This part carries the whole coupling of a tow tractor on its tail, 100 a year. Positions are off the centreline / above the road, in mm. The frame offers four M16 threads at ±108 / 215 and 340. Two jaws, 100 wide at their root, stand out from it at heights 220 to 245 and 305 to 330 and hold a drawbar pin 98 behind the tail face. The pin takes 4000 N at height 275, from straight behind to 72 degrees aside.

A 20 mm bronze guide is pressed in at 0 / 275. A lifting actuator hangs from a bracket with two M8 screws at ±30 / 607. Two M20 cable glands sit at ±68 / 530. Above 370, neighbours on the tail start 100 to the right and 200 to the left. Rain and spray reach it.

The pull acts at 275 mm height and the four bolts centre on 277.5 mm, so a straight pull loads them almost evenly, at 1000 N each. The plate is 260 mm wide there, from 180 to 370 mm height, to take the bolts. Above that it narrows to 180 mm, 10 mm clear of the nearest neighbour, and rises to 625 mm for the actuator's bracket.

It is 15 mm S355, laser cut, with the jaws welded on. The worst pull is at about 42 degrees aside, which puts about 2700 N on the bolts of one side, 58 mm from the jaws' edge. Over 190 mm of height that bends the plate at 2700 × 58 / 7125 = 22 MPa. The thickness also gives the M8 threads nearly two diameters and the bronze guide a firm press fit.

Drilling and tapping follow the laser, and the guide's bore is reamed to 20 H7, for a drilled hole could come out too wide to grip it. The actuator's bracket is screwed on so that it can come off and leave the jaws open for boring.

The model, in build123d:

```python
"""Hitch plate. x: to the left of the centreline, y: rearward from the front axle, with the tail face at 1305, z: up from the road."""

from build123d import *

SIDES = (1, -1)  # left, right
SKIN = 2
EDGE_BREAK = 0.2  # open edges of what is too large to tumble: brushed by hand before coating, unless the mill cuts them
TAIL_Y = 1305
HITCH_Z = 275
HITCH_PLATE, HITCH_FOOT, HITCH_PLATE_T, HITCH_BOLT_X, HITCH_BOLT_Z = (180, 180, 625), (260, 370), 15, 108, (215, 340)
LUG_SCREWS = 60
PLUNGER_SPIGOT = 20
HITCH_LIFT = 80
HITCH_EYE_Z = 342
ACTUATOR_L = 185
HITCH_WAY = (68, 530)
HITCH_GLAND = 20
CLEAR = {3: 3.4, 4: 4.5, 5: 5.5, 6: 6.6, 8: 9, 10: 11, 12: 13.5, 16: 17.5}
JAW_Y = TAIL_Y + HITCH_PLATE_T
ACTUATOR_Z = HITCH_EYE_Z + ACTUATOR_L + HITCH_LIFT
AFT = (0, 1, 0)


def at(point, way):
    return Plane(point, z_dir=way).location


HITCH_BOLT_AT = [at((s * HITCH_BOLT_X, TAIL_Y, z), AFT) for s in SIDES for z in HITCH_BOLT_Z]
HITCH_WAY_AT = [at((s * HITCH_WAY[0], TAIL_Y, HITCH_WAY[1]), AFT) for s in SIDES]
PLUNGER_WAY_AT = at((0, TAIL_Y, HITCH_Z), AFT)
LUG_SCREW_AT = [at((s * LUG_SCREWS / 2, JAW_Y, ACTUATOR_Z), AFT) for s in SIDES]


def drill(places, d, reach=2 * SKIN):
    """Plain holes that run `reach` to both sides of each place."""
    with Locations(*places):
        Cylinder(d / 2, 2 * reach, mode=Mode.SUBTRACT)


def break_edges(edges, size):
    """Takes the sharp corner off cut edges. With a size of 0 the piece stays as it leaves the laser."""
    if size:
        chamfer(edges, size)


def outer_edges(faces):
    return [edge for face in faces for edge in face.outer_wire().edges()]


def outline(*points):
    """A face through the corners, counter-clockwise whichever way they are listed."""
    area = sum(a[0] * b[1] - a[1] * b[0] for a, b in zip(points, points[1:] + points[:1]))
    return Polygon(*points[::1 if area > 0 else -1], align=None)


def both_sides(*half):
    """An outline that is symmetric about its first axis's zero."""
    return outline(*half, *[(-u, v) for u, v in half[::-1]])


edge = EDGE_BREAK

(wide, low, high), (foot, waist) = HITCH_PLATE, HITCH_FOOT
with BuildPart() as plate:
    with BuildSketch(Plane.XZ.offset(-TAIL_Y)) as shape:
        both_sides((foot / 2, low), (foot / 2, waist), (wide / 2, waist), (wide / 2, high))
        fillet(shape.vertices(), 15)
    extrude(amount=-HITCH_PLATE_T)
    break_edges(outer_edges(plate.faces().filter_by(Axis.Y)), edge)
    drill(HITCH_BOLT_AT, CLEAR[16], 2 * HITCH_PLATE_T)
    drill(HITCH_WAY_AT, HITCH_GLAND, 2 * HITCH_PLATE_T)
    drill(LUG_SCREW_AT, 8, 2 * HITCH_PLATE_T)
    drill([PLUNGER_WAY_AT], PLUNGER_SPIGOT, 2 * HITCH_PLATE_T)

result = plate.part
```
